- Joins the frame of a press take-out tool to the robot's wrist. Datum: centre of the wrist face, with X and Y in that face.
- Wrist: flat face with M6 threads, either on 40 x 40 mm or on 20 (X) x 50 (Y) mm. The plate must sit flat on it and suit both.
- Frame: two 25 mm square slotted rails, 250 mm long, run along Y at X = ±47.5. Their 6 mm slots take M5 nuts, which lie 1.8 to 5.8 mm below the rail's face. The slot is 8.5 mm deep.
- Load: 110 N in any direction, acting 100 mm in front of the wrist.
- Dry moulding hall with some release mist.
- 100 a year.

The load hardly troubles a plate. 11 N m shared by rails 95 mm apart is 116 N each, and 37.5 mm of lever to the wrist bolts, in the narrower pattern, gives 4,350 N mm. On 6 mm thickness, less two bolt holes, that is about 4 MPa.

The screw heads set the thickness instead. Nothing may stand proud of the wrist side, so eight countersunk M5 screws sit 1 mm below it. Their countersinks are 12 mm wide and 3.25 mm deep, which leaves 2.75 mm of straight hole. An M5 x 12 then reaches 7 mm into the rail, through the nut and short of the slot's floor.

The width of 120 mm ends flush with the rails' outer faces. The length of 180 mm holds four screw rows at 52 mm pitch. Eight 6.6 mm holes serve both wrist patterns.

The plate is milled from 6061-T6 and left bare. Holes and countersinks are cut from the wrist side, then the plate is screwed down through them for its outline.

The model, in OpenSCAD:

```openscad
// Mounting plate.

$fn = 96;
eps = 0.01;

SIDES = [-1, 1];
EDGE = 0.3;  // lead-in and edge break
CLEARANCE_M5 = 5.5;
CLEARANCE_M6 = 6.6;
SHORT_PITCH = 95;
PLATE_W = 120;
PLATE_L = 180;
PLATE_T = 6;
PLATE_CORNER = 4;
PLATE_CORNER_R = 2;
PLATE_EDGE = 0.5;
PLATE_SCREW_PITCH = 52;
PLATE_SCREW_ROWS = 4;
PLATE_SINK = 1;  // DIN 7991 heads lie under the robot face
M5_SINK_HEAD = 10;
ROBOT_PATTERNS = [[40, 40], [20, 50]];

// A symmetric outline from its right half, which runs upward.
function mirrored(half) =
    concat(half, [for (i = [len(half) - 1 : -1 : 0]) [-half[i].x, half[i].y]]);

function grid(pitch_x, pitch_y) =
    [for (c = [[-1, -1], [1, -1], [1, 1], [-1, 1]]) [c.x * pitch_x / 2, c.y * pitch_y / 2]];

PLATE_OUTLINE = mirrored([
    [PLATE_W / 2 - PLATE_CORNER, -PLATE_L / 2],
    [PLATE_W / 2, PLATE_CORNER - PLATE_L / 2],
    [PLATE_W / 2, PLATE_L / 2 - PLATE_CORNER],
    [PLATE_W / 2 - PLATE_CORNER, PLATE_L / 2]
]);
PLATE_SCREWS = [
    for (side = SIDES, k = [0 : PLATE_SCREW_ROWS - 1])
        [side * SHORT_PITCH / 2, (k - (PLATE_SCREW_ROWS - 1) / 2) * PLATE_SCREW_PITCH]
];
ROBOT_HOLES = [for (pattern = ROBOT_PATTERNS, hole = grid(pattern.x, pattern.y)) hole];

module rounded_outline(inset = 0) {
    offset(r = PLATE_CORNER_R - inset)
        offset(delta = -PLATE_CORNER_R)
            polygon(PLATE_OUTLINE);
}

// Through hole with a 90 degree countersink in the underside.
module countersunk_hole(r, sink_r) {
    translate([0, 0, -eps]) {
        cylinder(h = PLATE_T + 2 * eps, r = r);
        cylinder(h = sink_r - r + eps, r1 = sink_r + eps, r2 = r);
    }
}

difference() {
    // plate with its lower edge chamfered
    hull() {
        linear_extrude(eps)
            rounded_outline(PLATE_EDGE);
        translate([0, 0, PLATE_EDGE])
            linear_extrude(PLATE_T - PLATE_EDGE)
                rounded_outline();
    }

    for (p = PLATE_SCREWS)
        translate(p)
            countersunk_hole(CLEARANCE_M5 / 2, M5_SINK_HEAD / 2 + PLATE_SINK);

    for (p = ROBOT_HOLES)
        translate(p)
            countersunk_hole(CLEARANCE_M6 / 2, CLEARANCE_M6 / 2 + EDGE);
}
```
